Inside the crane's control box all rail-mounted switchgear should sit on one removable carrier, so that it can be wired on the bench.

The box is 796 × 596 inside. From its centre, x to the right and y up:
- Four studs, 18 high inside with M8 threads, at x ±320 and y +170 and −230.
- Two mounting rails, 600 long, at y +90 and −130, each with M5 fixings at x ±280.
- A cable slot in the back wall, its lower edge at y +228.
- An earth stud of 8 at x −375, y +15.
- Through the left wall, in front of the carrier: buttons and a key switch that reach in to x −345, and at y −130 the shaft that turns the isolator on the lower rail.
- A door opening of 752 × 576, centred.

Rails and gear weigh about 5 kg. The box rides on a travelling machine outdoors, so expect vibration and some condensation. Twelve a year.

With the sheet's own 5 kg, ten kilograms hang on the four studs. That is a light duty, so a flat sheet will do: 2 mm S235, laser cut with all its holes, and zinc plated against condensation.

It measures 700 × 450 and is centred 30 below the box's middle, like the studs. That puts its top edge at y +195, 33 below the cable slot, so leads can turn in freely. Its left edge at −350 leaves the earth stud open.

The stud holes are 9 for M8. The rails are bolted through 5.5 holes, with M5 lock nuts behind. The studs hold the sheet 18 off the back wall, which gives those nuts room. Lock nuts suit the vibration better than threads in 2 mm sheet. To take the panel out, switch off and lock the supply at the station first, because the panel's own isolator leaves its incoming terminals live. With every lead that leaves the panel off its terminals (those to the buttons and the earth stud as well as the outside ones), the isolator's shaft drawn and four bolts out, the whole panel lifts away wired. On its way it must shift 15 to the right, as the button bodies overlap its left edge by 5; the door opening has 26 to spare on that side.

CAD program (CadQuery, mm):

```python
"""Chassis plate."""

import cadquery as cq

light = 2
clear = {5: 5.5, 6: 6.6, 8: 9, 10: 11, 12: 13.5, 16: 17.5, 20: 22, 24: 25}
box_studs = (640, 400)
chassis_size = (700, 450)
chassis_y = -30
din_ys = (90, -130)
din_screws = 560


result = (
    cq.Workplane("XY", origin=(0, chassis_y, 0))
    .rect(*chassis_size)
    .extrude(light)
    .edges("|Z")
    .fillet(5)
    .faces(">Z")
    .workplane(origin=(0, chassis_y, light))
    .rarray(*box_studs, 2, 2)
    .hole(clear[8])
    .faces(">Z")
    .workplane(origin=(0, 0, light))
    .pushPoints([(way * din_screws / 2, y) for y in din_ys for way in (-1, 1)])
    .hole(clear[5])
)
```
